- Holds the motor of a hollow robot drive, and centres it on the gear. 1,000 a year.
- Datum: the front face, against the gear's fixed spline. Distances run to the rear.
- Spline: pilot 66.99 mm, 3.5 long; outside 84.9 mm; twelve M4 screws on 75 mm come through it. An O-ring of 0.8 mm cord sits at the pilot's root.
- Shaft seal, 32 mm outside: 2 to 6 mm.
- Front rotor bearing, 32 x 4 mm: 7 to 11 mm. It takes the gear's thrust both ways.
- Stator, 70 mm: 14 to 32 mm, with end windings 5 mm longer each way and a keyway 3.1 mm wide, midway between two of the rear flange's screws.
- Rear flange: spigot 70.12 mm, 38 to 40 mm; three M2.5 on 77 mm, each in line with an M4.
- The drive slides in through an 85 mm bore.
- Motor torque: 1.25 N m rated, 3.5 peak. The housing gets warm.

Gear, bearing and stator must share one axis, so they sit in one piece of 6061, turned from bar. Aluminium also leads the motor's heat away.

The outside is 84 mm, to pass the 85 mm bore. The stator's bore is 70.15 mm, which leaves a glue line thick enough to follow the warm housing. An M3 set screw stands in the keyway in case the glue lets go.

Length is saved by nesting. The front end winding sits in a ring pocket beside the bearing, and the spline's pilot in another from the front, with 4 mm of metal between them. A web only 1 mm thick parts seal and bearing. The bearing slides into 32.02 mm and is bonded, so it can hold thrust both ways.

The gear's pilot bore is cut last, to 67 mm, after the pockets have relaxed the metal. At its mouth a small gland takes the O-ring, and a lead-in cone behind it guides the spline's pilot in. The M4 threads hold 6 mm of screw, 1.5 diameters, as aluminium needs.

The model, in OpenSCAD:

```openscad
// Motor housing 25. Z is the drive's axis and points to the front: the front face lies at z = -39, the rear end at z = -79.

$fn = 96;
BODY_FN = 192;
eps = 0.01;

PITCH = [[2, 0.4], [2.5, 0.45], [3, 0.5], [4, 0.7], [5, 0.8], [6, 1]];
SNUG = 0.02;
STATOR_BOND = 0.15;
GLAND_W = 1;
GLAND_DEPTH = 0.64;
SPIGOT = 3.5;  // pilots of circular spline and output bearing
LEAD_IN = [0.2, 0.5];  // the cone at the mouth of their bores, wide and long
HOUSING_FLOOR = 2;  // depth in the motor housing's front, round the seal
SPIGOT_ROOM = SPIGOT + 0.5;  // depth in the ring pocket for the spline's pilot
MOTOR_WALL = 11;
BALL_W = 4;
STACK_GAP = 3;
POCKET_W = 9.525;
KEY_SCREW = 3;
KEY_ANGLE = 90;
REAR_T = 6.5;
REAR_BOSS = 1.5;
REAR_PILOT = 2;
SMALL_SCREW = 2.5;
REAR_START = 30;

pilot = 85;  // seat in the drive's own link
front = 13;  // z of the output face
bearing_w = 18;
spline_pilot = 67;
cup_length = 34;
motor_d = 70;
stack = 18;
end_winding = 5;
ball_d = 32;  // outside of the rotor bearings
seal_d = 32;
seal_w = 4;
gear_screws = [4, 12, 75];  // thread, count, pitch circle
rear_pcd = 77;
REAR_SCREW = 8;
REAR_RIM = REAR_T - REAR_BOSS - REAR_PILOT;

z_back = front - bearing_w;  // rear of the output bearing
z_motor = z_back - cup_length;  // front of the motor housing
z_seal = z_motor - HOUSING_FLOOR - seal_w;
z_wall = z_motor - MOTOR_WALL;
z_stack = z_wall - STACK_GAP;
z_pocket = z_stack + end_winding + 1;
z_plate = z_stack - stack - end_winding - 1;  // inner face of the rear flange
z_end = z_plate - REAR_PILOT;
pocket_r = motor_d / 2 - 0.8;

// An outline in which each corner [u, v, c] is chamfered by c.
function eased(corners) =
    let (n = len(corners))
    [for (i = [0 : n - 1])
        let (c = corners[i], p = [c[0], c[1]])
        each (len(c) == 2 ? [p] :
            [for (other = [corners[(i + n - 1) % n], corners[(i + 1) % n]])
                let (way = [other[0], other[1]] - p)
                p + way * c[2] / norm(way)])];

// Half section of a ring, as radius and z.
module ring_section(bore_r, outside_r, z0, z1) {
    polygon([[bore_r, z0], [outside_r, z0], [outside_r, z1], [bore_r, z1]]);
}

module circle_of(count, pcd, z = 0, start = 0) {
    for (k = [0 : count - 1])
        rotate([0, 0, start + 360 * k / count])
            translate([pcd / 2, 0, z])
                children();
}

// How deep a blind hole is tapped for a screw that reaches so far in.
function thread_depth(d, reach) = reach + 2 * lookup(d, PITCH);

// A blind tapped hole below z = 0, with its core hole and the drill's point.
module tapped(d, reach) {
    core = (d - lookup(d, PITCH)) / 2;
    depth = thread_depth(d, reach);
    floor_z = depth + 2 * lookup(d, PITCH);
    rotate_extrude()
        polygon([[0, eps], [d / 2, eps], [d / 2, -depth], [core, -depth],
                 [core, -floor_z], [0, -floor_z - core * tan(20)]]);
}

// From the bore that centres the gear out to its face: the lead-in, and the gland of the O-ring that comes on the spigot.
function pilot_mouth(face, inward) =
    let (bore = spline_pilot / 2, floor_z = face + inward * GLAND_DEPTH)
    [[bore, floor_z + inward * LEAD_IN[1]], [bore + LEAD_IN[0], floor_z],
     [bore + GLAND_W, floor_z], [bore + GLAND_W, face]];

module motor_housing_profile() {
    outside = pilot / 2 - 0.5;
    stator = (motor_d + STATOR_BOND) / 2;
    floor_z = z_motor - HOUSING_FLOOR;
    web_r = ball_d / 2 - 1.5;
    seat = (ball_d + SNUG) / 2;  // the bearing slides in with the rotor, and is glued: it takes the wave generator's thrust both ways
    polygon(eased([
        [web_r, z_seal], [seal_d / 2, z_seal], [seal_d / 2, floor_z, 0.4],
        [spline_pilot / 2, floor_z], each pilot_mouth(z_motor, -1),
        [outside, z_motor, 0.3], [outside, z_end, 0.3], [stator, z_end, 0.3],
        [stator, z_stack], [pocket_r, z_stack], [pocket_r, z_wall], [seat, z_wall, 0.3],
        [seat, z_wall + BALL_W], [web_r, z_wall + BALL_W]
    ]));
}

difference() {
    rotate_extrude($fn = BODY_FN)
        difference() {
            motor_housing_profile();
            // room for the end winding
            ring_section(pocket_r - POCKET_W, pocket_r, z_wall - eps, z_pocket);
            // room for the spline's pilot
            ring_section(spline_pilot / 2 - POCKET_W - 0.5, spline_pilot / 2, z_motor - SPIGOT_ROOM, z_motor);
        }

    // gear screws
    circle_of(gear_screws[1], gear_screws[2], z_motor)
        tapped(gear_screws[0], 1.5 * gear_screws[0]);

    // rear flange's screws
    circle_of(3, rear_pcd, z_end, REAR_START)
        rotate([0, 180, 0])
            tapped(SMALL_SCREW, REAR_SCREW - REAR_RIM);

    // key screw, through the barrel to the stack
    rotate([0, 0, KEY_ANGLE])
        translate([pilot / 2, 0, z_stack - stack / 2])
            rotate([0, -90, 0])
                cylinder(d = KEY_SCREW, h = 10);
}
```
